This is the rear half of a two-handed drone controller. Sizes in mm; origin midway between the thumb sticks, on the joint with the front half; z toward the user.
1. Front half: corners (±44.5,33.5), (±44.5,24.8), (±79,16.4), (±79,-58), rounded. It must not shift sideways. Its guards round the screen's upper corners, 1.5 proud from x ±31 outward, run on across the joint.
2. Board 144x70x1.2, centre y -20.8, underside z -2.2. 2 mm screws pass from behind through its holes at (±41,9), (±41.5,-43), (±68,-16) into the front. It has 2.2 locating holes at (±33,-49).
3. Cell 50x30x6, changed without opening the case. Its socket and plug hang 7.2 below the board at (-25.6,-7).
4. A separate cover over the cell, from y -35 to 3, has 2 mm screws at (±34.2,-16).
5. Openings on the joint: USB (0,-58); card, 11 wide, (53,-58); sprung keys, 21x8, (±58,21.5). Each key's flat spring, 5x1.2, runs along the edge to 23 inboard of the key's middle.
6. Nothing behind z -24.
7. 200,000 a year.

Only the cell needs depth, so only the middle gets it. The case's back lies 15 mm behind the joint, and a hump of 78 x 52 mm goes 4 mm further. The cover forms the middle of the hump; this part has just its two ends.

The cell's bay, 62 x 32 mm, opens outward. A window in its roof leads to the socket, so the cell is plugged in without opening the case.

Six screw wells rise to the board's underside. The board rests on them and is clamped when the front is screwed on. Two 2 mm pegs locate it first. Six tongues stand 2 mm above the joint, inside the front's wall. The four at the sides stop it from shifting left or right, and the two at the top from shifting toward the USB opening, but they stand up to 0.2 mm clear of that wall. The other way only the six screws hold it, with 0.2 mm of play in their 2.4 mm holes. So the front can still shift by up to 0.2 mm, which misses need 1. Two of this part's screw holes must change: the one at (41,9) to 2.1 mm, and the one at (-41,9) to a slot, 2.1 mm along y and 2.4 mm along x. Round 2 mm screws that leaves (2.1 - 2)/2 = 0.05 mm. Two forks beside the key openings hold the keys' springs.

It is moulded in ABS with 1.6 mm walls, but 3.1 mm at the guards, where slight sinks may show. All of this comes out of one mould opened front to back.

The part in FreeCAD (millimetres):

```python
"""Controller back. The cell lies in a bay that opens outward, with a window up to its socket.
Here the joint with the front half is at z = 19 (HAND_SEAM), not at z = 0."""

import math
import FreeCAD as App
import Part
from FreeCAD import Vector

DRAFT = 0.6  # ribs, bosses and bores


def tan(degrees):
    return math.tan(math.radians(degrees))


def both(x, y):
    return [(x, y), (-x, y)]


def mitres(points):
    """For each corner of a closed outline, the step that moves both its sides inward by 1."""
    ring = [Vector(p[0], p[1], 0) for p in points]
    turn = math.copysign(1, sum(a.cross(b).z for a, b in zip(ring, ring[1:] + ring[:1])))
    normals = [Vector(0, 0, turn).cross(b - a).normalize() for a, b in zip(ring, ring[1:] + ring[:1])]
    return [(m + n) / (1 + m.dot(n)) for m, n in zip(normals[-1:] + normals, normals)]


def prism(points, z0, z1, draft=DRAFT, inset=0.0, true_at=None):
    """A drafted prism that narrows from z0 to z1. The outline is true at z0, or at true_at."""
    true_at, way = z0 if true_at is None else true_at, math.copysign(1, z1 - z0)
    rings = [[Vector(p[0], p[1], z) + m * (inset + tan(draft) * way * (z - true_at)) for p, m in zip(points, mitres(points))] for z in (z0, z1)]
    return Part.makeLoft([Part.makePolygon(ring + ring[:1]) for ring in rings], True, True)


def rectangle(x0, x1, y0, y1):
    return [(x0, y0), (x1, y0), (x1, y1), (x0, y1)]


def rib(x0, x1, y0, y1, root, tip, draft=DRAFT):
    """A drafted rib, or the steel of a slot, with its sizes at the tip."""
    return prism(rectangle(x0, x1, y0, y1), root, tip, draft, true_at=tip)


def post(at, d, root, tip, draft=DRAFT):
    """A drafted post, or the pin of a hole, with its diameter at the tip."""
    base, way, length = Vector(at[0], at[1], root), Vector(0, 0, math.copysign(1, tip - root)), abs(tip - root)
    if not draft:
        return Part.makeCylinder(d / 2, length, base, way)
    return Part.makeCone(d / 2 + tan(draft) * length, d / 2, length, base, way)


def pair(*shapes, place=App.Placement()):
    """Features of the +x side, and their mirror images. The place may turn them about z only."""
    base = place.Base
    opposite = App.Placement(Vector(-base.x, base.y, base.z), place.Rotation.inverted())
    return [s for shape in shapes for s in (shape.transformed(place.toMatrix()),
                                            shape.mirror(Vector(0, 0, 0), Vector(1, 0, 0)).transformed(opposite.toMatrix()))]


def edges_at(shape, z):
    """The edges that lie at one height."""
    return [e for e in shape.Edges if abs(e.CenterOfMass.z - z) < 1e-3]


HAND_OUTLINE = [(44.5, 33.5, 6), (44.5, 24.8, 2), (79, 16.4, 9), (79, -58, 14)]  # corners of the +x half, with their radii
HAND_WALL = 1.6
HAND_RIB = 1.3
HAND_BACK = 4
HAND_SEAM = 19
HUMP, HUMP_Y, HATCH_W, HATCH_SCREW_X = (78, 52), -16, 38, 34.2  # the battery hump on the back, and the cover across it
BUMPER_FROM = (31, 18.5)
BUMPER_IN = (41.8, 30.8)
BUMPER_OUT = (46, 35)
KEY_PLAY = 0.25
SHOULDER_AT = (58, 21.5)
SHOULDER_HEADING = -13.7
SHOULDER = (21, 8)
HAND_BOARD = (144, 70, 1.2)
HAND_BOARD_Z = 16.8
HAND_HOLE_D = 2.4
HAND_BOARD_TOP = HAND_BOARD_Z + HAND_BOARD[2]
STRIP_T = 1.2
FORK, SPRING_W, SPRING_BACK = (-23, -17.5), 5, -HAND_WALL - 0.1 - STRIP_T  # a shoulder key's spring, along and across the edge
HAND_SCREW, HAND_PILOT, HAND_BOSS_D = (2, 8, 3.8, 1.66), (1.4, 9.5), 4.2
HAND_SCREWS = [at for place in ((41, 9), (41.5, -43), (68, -16)) for at in both(*place)]
HAND_PEGS, HAND_PEG_HOLE = both(33, -49), 2.2  # locate the board on the back
CELL_BAY = (62, 32)
CELL_BAY_Z = 8.5
HATCH_SCREWS, HATCH_SEAT_Z, HATCH_SPIGOT = both(HATCH_SCREW_X, HUMP_Y), 1.9, (3.8, 0.8)
CELL_PORT = (-25.6, HUMP_Y + 9)
CARD_PORT, CARD_NOTCH = (53, -49.2), (12.4, 4.4)  # for a microSD card, 11 wide, whose grip ridge stands out of the case


def rounded_rectangle(at, w, h, r, z):
    arcs = []
    for i, (sx, sy) in enumerate(((1, 1), (-1, 1), (-1, -1), (1, -1))):
        centre = Vector(at[0] + sx * (w / 2 - r), at[1] + sy * (h / 2 - r), z)
        arcs.append(Part.makeCircle(r, centre, Vector(0, 0, 1), 90 * i, 90 * i + 90))
    edges = []
    for arc, following in zip(arcs, arcs[1:] + arcs[:1]):
        edges += [arc, Part.makeLine(arc.valueAt(arc.LastParameter), following.valueAt(following.FirstParameter))]
    return Part.Wire(edges)


def tablet(at, w, h, r, z0, z1, draft=1.0):
    """A drafted block with round corners, with its sizes at z0."""
    wires = []
    for z in (z0, z1):
        inset = tan(draft) * abs(z - z0)
        wires.append(rounded_rectangle(at, w - 2 * inset, h - 2 * inset, r - inset, z))
    return Part.makeLoft(wires, True, True)


def hand_form(end, inset=0.0, past=0.0):
    """One half of the controller's case, from the seam to its face or its back; with an inset, the room inside it."""
    way = math.copysign(1, end - HAND_SEAM)
    corners = HAND_OUTLINE + [(-x, y, r) for x, y, r in HAND_OUTLINE[::-1]]
    form = prism([c[:2] for c in corners], HAND_SEAM - way * past, end - way * inset, 2, inset, true_at=HAND_SEAM)
    for x, y, r in corners:
        corner = Part.Vertex(x, y, (HAND_SEAM + end) / 2)
        upright = min((e for e in form.Edges if e.BoundBox.ZLength > 5), key=lambda e: e.distToShape(corner)[0])
        form = form.makeFillet(r + inset if (abs(x), y, r) == HAND_OUTLINE[1] else r - inset, [upright])
    return form.makeFillet((2.6 if way > 0 else 4.2) - inset, edges_at(form, end - way * inset))


def bumpers(end):
    """The raised guards round the screen's upper corners."""
    part = tablet((0, 0), 2 * BUMPER_OUT[0], 2 * BUMPER_OUT[1], 7.5, HAND_SEAM, end)
    part = part.cut(tablet((0, 0), 2 * BUMPER_IN[0], 2 * BUMPER_IN[1], 3.3, end, HAND_SEAM))
    part = part.common(rib(BUMPER_FROM[0], 60, BUMPER_FROM[1], 60, HAND_SEAM, end, 1))
    return pair(part.makeFillet(1, edges_at(part, end)))


ON_SHOULDER = App.Placement(Vector(*SHOULDER_AT, 0), App.Rotation(Vector(0, 0, 1), SHOULDER_HEADING))


def hand_notches(way):
    """A half's share of the openings for the shoulder keys, the charging plug and the memory card."""
    half, edge = SHOULDER[0] / 2 + KEY_PLAY, HAND_OUTLINE[-1][1]
    key = rib(-half, half, -2.5, 1, HAND_SEAM - way, HAND_SEAM + way * (SHOULDER[1] / 2 + KEY_PLAY), 3)
    card = rib(-CARD_NOTCH[0] / 2, CARD_NOTCH[0] / 2, edge - 1, edge + 2.5, HAND_SEAM - way, HAND_SEAM + way * CARD_NOTCH[1] / 2, 3)
    return [*pair(key, place=ON_SHOULDER),
            rib(-5.6, 5.6, edge - 1, edge + 2.5, HAND_SEAM - way, HAND_SEAM + way * 3.8, 3),
            card.translated(Vector(CARD_PORT[0], 0, 0))]


def hand_wells(grow=0.0):
    return [post(at, HAND_SCREW[2] + 0.5 + 2 * grow, -1, HAND_BOARD_Z - HAND_RIB + grow) for at in HAND_SCREWS]


def hump(inset=0.0):
    """The battery hump on the back; with an inset, the room inside it."""
    part = tablet((0, HUMP_Y), HUMP[0] - 2 * inset, HUMP[1] - 2 * inset, 5.5 - inset, HAND_BACK + inset, inset, 5)
    return part.makeFillet(3.4 - inset, edges_at(part, inset))


def hatch_band(grow, root, tip):
    """The strip across the hump that the battery cover takes."""
    return prism(rectangle(-HUMP[0], HUMP[0], HUMP_Y - HATCH_W / 2, HUMP_Y + HATCH_W / 2), root, tip, 1, -grow, true_at=HAND_BACK)


def hump_ends(inset=0.0):
    """What the cover leaves of the hump; with an inset, their hollows."""
    return hump(inset).cut(hatch_band(0.15 + inset, -1, HAND_BACK + 2)).Solids


def cell_bay(grow=0.0):
    w, h = (size / 2 + grow for size in CELL_BAY)
    return rib(-w, w, HUMP_Y - h, HUMP_Y + h, HAND_BACK - 1, CELL_BAY_Z + grow, 1)


features = [*hand_wells(HAND_RIB), cell_bay(HAND_RIB)]
features += [post(at, HAND_BOSS_D, 0, HATCH_SEAT_Z + HAND_SCREW[1] + 2) for at in HATCH_SCREWS]
features += [post(at, d, 0, z, draft) for at in HAND_PEGS for d, z, draft in ((2.8, HAND_BOARD_Z, DRAFT), (HAND_PEG_HOLE - 0.2, HAND_BOARD_TOP, 0))]
features += [post(at, 1.2, HAND_BOARD_TOP, HAND_BOARD_TOP + 1, 21) for at in HAND_PEGS]
# tongues that centre the front, and forks that hold the shoulder keys' springs
top, side = HAND_OUTLINE[0][1], HAND_OUTLINE[-1][0]
for x, y, heading in ((20, top, 90), (side, -20, 0), (side, -40, 0)):
    wall = App.Placement(Vector(x, y, 0), App.Rotation(Vector(0, 0, 1), heading))
    features += pair(rib(-4.5, 0, 0, HAND_RIB, 0, HAND_SEAM - 1),
                     rib(-4.5, -HAND_WALL - 0.2, 0, HAND_RIB, HAND_SEAM - 1, HAND_SEAM + 2), place=wall)
fork = rib(*FORK, SPRING_BACK - HAND_RIB, SPRING_BACK + STRIP_T + HAND_RIB, 0, HAND_SEAM + SPRING_W / 2 - 0.3)
fork = fork.cut(rib(FORK[0] - 1, FORK[1] + 1, SPRING_BACK, SPRING_BACK + STRIP_T, HAND_SEAM + SPRING_W, HAND_SEAM - SPRING_W / 2))
features += pair(fork, place=ON_SHOULDER)
inside = features[0].multiFuse(features[1:])
inside = inside.common(hand_form(HAND_BACK, HAND_WALL / 2, 4))

back = hand_form(HAND_BACK).multiFuse([*bumpers(HAND_BACK + 4.5), *hump_ends()]).removeSplitter()
back = back.cut([hand_form(HAND_BACK, HAND_WALL, 1), *hump_ends(HAND_WALL), *hand_notches(-1)])
back = back.multiFuse(inside.Solids)
back = back.multiFuse([post(at, HATCH_SPIGOT[0], HAND_BACK, HAND_BACK - HATCH_SPIGOT[1], 8) for at in HATCH_SCREWS]).removeSplitter()
back = back.cut([*hand_wells(), *[post(at, HAND_HOLE_D, HAND_BOARD_Z - 2, HAND_BOARD_Z + 1, 0) for at in HAND_SCREWS]])
x, y = CELL_PORT
back = back.cut([cell_bay(), rib(-CELL_BAY[0] / 2, x + 5.4, y - 7, y + 7, CELL_BAY_Z - 1, CELL_BAY_Z + 2, 0)])
back = back.cut([post(at, HAND_PILOT[0], 0, HATCH_SEAT_Z + HAND_SCREW[1] + 0.7) for at in HATCH_SCREWS])

result = back.removeSplitter()
Part.show(result)
```
